A welded terminal box sits in the cable tray of a robot track. Its open end needs closing, with a way out for the cables.

The box is 166 wide and 102 high outside, of 3 mm sheet with rounded lower corners. It stands on the tray's floor, 2 mm from a side wall that has a bend of 4.5 mm inside radius. Measure from the box's lower corner beside that wall.

A bought split cable frame, 120 × 58, seals on the outside with a gasket. It is centred 104 across and 36 up, and takes four M4 screws at 106 × 44. Its cables fill a band 87 wide; the thickest is 26. The frame itself holds them against pull. An M6 ring terminal for earth, 12 wide, also needs a place with bare metal, inside the box. Oil mist is about. Behind your piece the box is 80 deep, full of cables, and open only through a lid on top. The lid's gasket also bears on your piece's top edge. 120 a year.

Nuts would be hard to reach behind the cables, so every thread is in the plate itself. That sets the thickness at 5 mm: seven turns for the M4 screws and five for the M6. The plate is S235, laser-cut, tapped and welded to the box.

The outline is the box's own, 166 × 102. Its lower corners are cut off by 4 mm, which follows the rounded box and clears the bend in the tray.

The window is 92 × 36. It passes the 87 mm band of cables and still leaves the frame's gasket 14 mm of land at the ends and 11 mm above and below.

The earth thread is 35 across and 79 up. There the terminal, on the plate's inner face, can be reached through the lid, and the screw's end comes out above the frame's edge at 65. The paint is masked there on the inner face.

The part in OpenSCAD (millimetres):

```openscad
/*
Gland plate, in the track's coordinates: the box's lower corner beside the wall is at x = -785, z = 103. The inner face is at y = 225, and the outside looks toward +y.
*/

$fn = 96;

SHEET_T = 3;
TRAY_Z = [100, 215];
CHAIN_X = -678;
CHAIN_H = 72;
CHAIN_LOW = TRAY_Z[0] + SHEET_T;
INLET_T = 5;
INLET_TOP = CHAIN_LOW + 102;
CONNECTOR_X = CHAIN_X - 24;
INLET_BOX_X = [CONNECTOR_X - 83, CONNECTOR_X + 83];
INLET_BOX_Y = 225;  // inner face
BOTTOM_CHAMFER = 4;
TOP_RADIUS = 3;
GLAND_WINDOW = [92, 36];
GLAND_WINDOW_RADIUS = 3;
GLAND_FRAME_AT = [CHAIN_X - 3, CHAIN_LOW + CHAIN_H / 2];  // x, z
GLAND_FRAME_SCREWS = [53, 22];  // to each side of the frame's centre
GLAND_FRAME_THREAD = 4;
INLET_EARTH = [-750, 182];  // x, z
INLET_EARTH_THREAD = 6;

// The profiles' coordinates are x, z.
module gland_plate_outline() {
    hull() {
        polygon([
            [INLET_BOX_X[0], CHAIN_LOW + BOTTOM_CHAMFER],
            [INLET_BOX_X[0] + BOTTOM_CHAMFER, CHAIN_LOW],
            [INLET_BOX_X[1] - BOTTOM_CHAMFER, CHAIN_LOW],
            [INLET_BOX_X[1], CHAIN_LOW + BOTTOM_CHAMFER]
        ]);
        for (x = [INLET_BOX_X[0] + TOP_RADIUS, INLET_BOX_X[1] - TOP_RADIUS])
            translate([x, INLET_TOP - TOP_RADIUS])
                circle(r = TOP_RADIUS);
    }
}

module gland_window() {
    offset(r = GLAND_WINDOW_RADIUS)
        offset(delta = -GLAND_WINDOW_RADIUS)
            square(GLAND_WINDOW, center = true);
}

module gland_plate_taps() {
    translate(GLAND_FRAME_AT)
        for (u = [-1, 1], v = [-1, 1])
            translate([u * GLAND_FRAME_SCREWS[0], v * GLAND_FRAME_SCREWS[1]])
                circle(d = GLAND_FRAME_THREAD);
    translate(INLET_EARTH)
        circle(d = INLET_EARTH_THREAD);
}

translate([0, INLET_BOX_Y + INLET_T, 0])
    rotate([90, 0, 0])
        linear_extrude(height = INLET_T)
            difference() {
                gland_plate_outline();
                translate(GLAND_FRAME_AT)
                    gland_window();
                gland_plate_taps();
            }
```
